- Closes the electronics box on a servo motor and cools its power stage.
- Datum: front end, centre line, and the rim of the box below.
- Box: 192 × 70 mm, corners 4 mm. M3 threads at x = 12, 122 and 184, y = ±30.5, for 12 mm screws.
- Gasket: 1.5 mm rubber, to be squeezed by about a quarter. The lid must also touch the box metal to metal, for earthing.
- Inverter: 23 × 36 mm at x = 109, back face 4.1 mm above the rim, M3 screws at y = ±16. It sheds 15 W.
- Power board: hangs from M3 standoffs at x = 72 and 157, y = ±24.5, whose tops are also 4.1 mm above the rim.
- A cable loop rises to 10 mm above the rim near x = 62.
- Lamp: 3 mm light pipe at x = 69, y = -13.
- Hosed; 40 °C air.
- 480 a year.

Heat decides the material: the lid is milled from 6061 plate. A 19 × 38 mm pad comes down to the inverter's back. Through its 7.9 mm the 15 W lose only 15 × 0.0079 / (167 × 0.000722) = 1 K. The pad and the four board ledges lie in one plane. The pins are soldered only after the inverter and the board are screwed in place, so they aren't strained.

The lid is 15 mm high with a roof of 2.5 to 3 mm over the board, which clears the cable loop. Ten shallow grooves in the top add about 8 cm² of surface and leave 1.5 mm of roof under them.

Around the edge a bare lip 1 mm wide stops on the box's rim, which must be kept free of paint, and earths the lid. The gasket lies inside it in a recess 1.15 mm deep, so it is squeezed by 23% however hard the screws are tightened.

The screw heads sit in niches 5 mm above the rim. These are open to the sides, so water runs out.

The model, in CadQuery:

```python
"""Module lid. It is the heat sink, and carries the power stage: the inverter's seat and the board's four ledges lie in one plane.
z = 0 is the underside of the box, 15 mm below its rim."""

import math
import cadquery as cq

PITCH = {3: 0.5, 4: 0.7, 5: 0.8, 6: 1, 8: 1.25, 16: 2}
CLEAR = {3: 3.4, 4: 4.5, 5: 5.5, 6: 6.6}
GLAND_DEPTH = 1.15
FRAME = 70
MODULE_L = 192
MODULE_R = 4
BASE_H = 15
LID_TOP = 30
RAMP_L, RAMP_DROP, LID_EDGE, LID_END = 42, 5.5, 3, 5
LID_SCREWS = [(x, side * 30.5) for x in (12, 122, 184) for side in (-1, 1)]
FIELD_X, FIELD_L, FIELD_W, GROOVE_L, GROOVE_W, GROOVE_PITCH, GROOVES = 130, 96, 46, 39, 5.5, 8.5, 5
LABEL_X, LABEL_L, LABEL_W, LAMP = 61, 26, 36, (69, -13)
CORNER_R = 3.5  # of milled pockets
POST_H = 9.5
LID_SEAT = 20
CEILING = 27
LOW_CEILING = 22
LID_LIP = 1
BOARD_T = 1.6
LEDGES, LEDGE_L, LEDGE_Y, STANDOFF_L = (72, 157), 8, 21, 8  # the power board hangs from ledges in the lid
POWER_POSTS = [(x, side * (LEDGE_Y + CORNER_R)) for x in LEDGES for side in (-1, 1)]
INVERTER_X = 109
INVERTER_SCREW = 16
SINK_SIZE = (19, 38)
INVERTER_SCREWS = [(INVERTER_X, side * INVERTER_SCREW) for side in (-1, 1)]


def rounded_block(x, z, length, width, height, radius):
    """A block on the centre line with rounded upright edges, from z up (or down, if height is negative)."""
    return cq.Workplane("XY", origin=(x, 0, z)).rect(length, width).extrude(height).edges("|Z").fillet(radius)


def tapped(points, z, d, depth):
    """Blind threads going up from height z, and the two pitches of drilled hole beyond them."""
    core = round(d - PITCH[d] + 0.01, 1)
    face = cq.Workplane("XY", origin=(0, 0, z))
    drilled = face.pushPoints(points).circle(core / 2).extrude(depth + 2 * PITCH[d])
    return face.pushPoints(points).circle(d / 2).extrude(depth).union(drilled)


def module_block(z, height, inset=0):
    return rounded_block(MODULE_L / 2, z, MODULE_L - 2 * inset, FRAME - 2 * inset, height, MODULE_R - inset)


ROOM_WIDE, ROOM_NARROW = FRAME / 2 - 5, FRAME / 2 - 9


def module_room(z, top, start=5, ledges=False):
    """The room inside, which steps in round the lid's screws and, over the power board, round its ledges."""
    (front, _), _, (middle, _), _, (rear, _), _ = LID_SCREWS
    wide, narrow = ROOM_WIDE, ROOM_NARROW
    ledge = [[(x - LEDGE_L / 2, wide), (x - LEDGE_L / 2, LEDGE_Y), (x + LEDGE_L / 2, LEDGE_Y), (x + LEDGE_L / 2, wide)] * ledges for x in LEDGES]
    side = [(start, narrow), (front + 3, narrow), (front + 9, wide)] if start < front else [(start, wide)]
    side += [*ledge[0], (middle - 10, wide), (middle - 4, narrow), (middle + 4, narrow), (middle + 10, wide), *ledge[1], (rear - 10, wide), (rear - 4, narrow), (MODULE_L - 5, narrow)]
    corners = [(x, -y) for x, y in side] + side[::-1]
    return cq.Workplane("XY", origin=(0, 0, z)).polyline(corners).close().extrude(top - z).edges("|Z").fillet(CORNER_R)


LEDGE_THREAD = 7
SINK_THREAD = 6
BOARD_TOP = POST_H + BOARD_T
SINK_Z = BOARD_TOP + STANDOFF_L
GROOVE_CENTRES = [(FIELD_X + row * (GROOVE_L + 6) / 2, (k - (GROOVES - 1) / 2) * GROOVE_PITCH) for row in (-1, 1) for k in range(GROOVES)]
FIELD_DEPTH, GROOVE_DEPTH, LAMP_D, NICHE_W = 0.5, 1.5, 3, 6.6

# curved nose and bevelled tail
profile = (
    cq.Workplane("XZ")
    .moveTo(0, 0)
    .lineTo(MODULE_L, 0)
    .lineTo(MODULE_L, LID_TOP - LID_END)
    .lineTo(MODULE_L - LID_END, LID_TOP)
    .lineTo(RAMP_L, LID_TOP)
    .tangentArcPoint((0, LID_TOP - RAMP_DROP), relative=False)
    .close()
    .extrude(FRAME, both=True)
)
section = (
    cq.Workplane("YZ")
    .center(0, LID_TOP / 2)
    .rect(FRAME, LID_TOP)
    .extrude(MODULE_L)
    .edges("|X and >Z")
    .chamfer(LID_EDGE)
)
lid = module_block(BASE_H, LID_TOP - BASE_H).intersect(profile).intersect(section)

lid = (
    lid.cut(module_block(BASE_H, GLAND_DEPTH, LID_LIP))  # the lip round the gasket stops on the base
    .cut(module_room(BASE_H, SINK_Z))
    .cut(module_room(BASE_H, LOW_CEILING, ledges=True))
    .cut(module_room(BASE_H, CEILING, RAMP_L, ledges=True))
)

# takes the inverter's heat to the ribs
lid = lid.union(rounded_block(INVERTER_X, SINK_Z, *SINK_SIZE, CEILING - SINK_Z, 3))
for points, depth in ((INVERTER_SCREWS, SINK_THREAD), (POWER_POSTS, LEDGE_THREAD)):
    lid = lid.cut(tapped(points, SINK_Z, 3, depth))

for x, length, width in ((FIELD_X, FIELD_L, FIELD_W), (LABEL_X, LABEL_L, LABEL_W)):
    lid = lid.cut(rounded_block(x, LID_TOP, length, width, -FIELD_DEPTH, CORNER_R))
grooves = (
    cq.Workplane("XY", origin=(0, 0, LID_TOP))
    .pushPoints(GROOVE_CENTRES)
    .slot2D(GROOVE_L, GROOVE_W)
    .extrude(-GROOVE_DEPTH)
)

# the screws' niches are open to the sides, and drain
niches = (
    cq.Workplane("XY", origin=(0, 0, LID_SEAT))
    .pushPoints([(x, y + math.copysign(NICHE_W, y)) for x, y in LID_SCREWS])
    .slot2D(3 * NICHE_W, NICHE_W, 90)
    .extrude(LID_TOP - LID_SEAT)
)
screw_holes = cq.Workplane("XY").pushPoints(LID_SCREWS).circle(CLEAR[3] / 2).extrude(LID_TOP)
lamp_hole = cq.Workplane("XY").pushPoints([LAMP]).circle(LAMP_D / 2).extrude(LID_TOP)
lid = lid.cut(grooves).cut(niches).cut(screw_holes).cut(lamp_hole)

result = lid
```
